A ferrite slab, 100 mm wide, 150 long and 25.4 thick, clings to a steel yoke and must be kept in place; fired ferrite strays by 1% in size. It slides in widthways from the open side, between a pair of these pieces whose faces stand 76.5 mm either side of its centre, and must halt 51 mm beyond centre. A vacuum pocket's wall lies 27 mm above the yoke's face. The finished magnet unit, about 8.5 kg, is pushed over that pocket in the same direction, and brittle ferrite must never touch it. The yoke ends 54 mm from the slab's centre on the inner side. All of it is baked at 250 °C. Production takes 2,400 a year.

The piece stands beside the magnet from pole to yoke, so ordinary steel would short part of the flux. 304L is practically non-magnetic and welds to the yoke.

An L of 3 mm sheet, laser-cut and bent, does both jobs. Its 85 mm leg guides the slab's end as it slides in, with 1.5 mm of room a side for the 1% spread, and an 18 mm ear stops it at the inner edge. The ear's outer face comes flush with the yoke's edge.

Its height of 26.5 mm matters most. It stands 1.1 mm proud of the ferrite and 0.5 mm short of the pocket, so when the unit is pushed on, the steel edge rides on the pocket and the ferrite stays clear. The weld is on the side away from the magnet.

The part in build123d (millimetres):

```python
"""Magnet stop.

The origin is where the outer faces of ear and leg would meet, at half the height: 54 mm to the inner side
of the slab's centre, 79.5 mm toward its end and 13.25 mm above the yoke's face. x runs along the leg to the open side.
"""

from build123d import *

WALL_R = 3
POCKET_H = 66
YOKE_H = 136
YOKE_T = 8
YOKE_SEAT = YOKE_H / 2 - YOKE_T
STOP_L, STOP_EAR, STOP_T, STOP_PLAY = 85, 18, 3, 0.5  # the stops stand proud of the ferrite and guide the unit on the pocket
STOP_H = YOKE_SEAT - POCKET_H / 2 - STOP_PLAY
MAGNET_STOP = ([(STOP_T / 2, STOP_EAR), (STOP_T / 2, STOP_T / 2), (STOP_L, STOP_T / 2)], STOP_T, WALL_R, STOP_H)


def folded(line, t, radius, width):
    """A strip bent along a middle line in x and y, its width centred on z = 0."""
    with BuildPart() as strip:
        with BuildLine() as middle:
            FilletPolyline(*line, radius=radius + t / 2)
        with BuildSketch(Plane(line[0], x_dir=(0, 0, 1), z_dir=Vector(line[1]) - Vector(line[0]))):
            Rectangle(width, t)
        sweep(path=middle.wire())
    return strip.part


result = folded(*MAGNET_STOP)
```
